Below the control cabinet on the vehicle's side there's an open gap that needs a removable cover. One per vehicle, 20 a year.

The opening is 880 mm wide and 139 mm high, and the cover should lie flush with the 5 mm side skirt around it. Behind each end stands a steel strip whose front face is 5 mm behind the skirt's outer face. Each strip has two M5 threads. The four threads form a rectangle 840 x 99 mm, centred on the opening. A sill runs along the bottom edge. Expect kicks, dust and the odd knock from a pallet. Nothing should stick out to catch clothing.

Flush with the skirt and resting on strips 5 mm back means a 5 mm plate. That is also stiff enough for kicks without any folded edges. It is laser cut from S235 and painted.

The plate measures 876 x 135 mm, which leaves a 2 mm gap all round for paint and for the welded frame's tolerance. When the screws are out it drops only those 2 mm and stands on the sill, so one person can refit it. The corners have a 3 mm radius.

Four countersunk M5 screws keep the face smooth. The countersinks take just under 3 mm of the thickness, so enough plate remains beneath them.

The model, in CadQuery:

```python
"""Filler plate."""

import cadquery as cq

CLEAR = {3: 3.4, 4: 4.5, 5: 5.5, 6: 6.6, 8: 9, 12: 13.5, 16: 17.5, 20: 22, 30: 31}
SINK = 2.24  # ISO 10642 head across, in diameters
SKIRT_Z = 73
SKIRT_T = 5
HATCH_GAP = 2
HATCH_EDGE = 20
HATCH_SCREW = 5
PANEL_BAY = 880
LEDGE = 40
LEDGE_TOP = SKIRT_Z + LEDGE
CABINET = (876, 374)
CABINET_Z = 439


def corners(width, height, inset=0):
    return [(a * (width / 2 - inset), b * (height / 2 - inset)) for a in (-1, 1) for b in (-1, 1)]


FILLER = (PANEL_BAY, CABINET_Z - CABINET[1] / 2 - LEDGE_TOP)


def hatch_screws(opening):
    return corners(opening[0], opening[1], HATCH_EDGE)


def hatch(opening, radius):
    return (
        cq.Workplane("XY")
        .box(
            opening[0] - 2 * HATCH_GAP,
            opening[1] - 2 * HATCH_GAP,
            SKIRT_T,
            centered=(True, True, False),
        )
        .edges("|Z")
        .fillet(radius)
        .faces(">Z")
        .workplane(origin=(0, 0, SKIRT_T))
        .pushPoints(hatch_screws(opening))
        .cskHole(CLEAR[HATCH_SCREW], SINK * HATCH_SCREW, 90)
    )


def make_filler_plate():
    return hatch(FILLER, 3)


result = make_filler_plate()
```
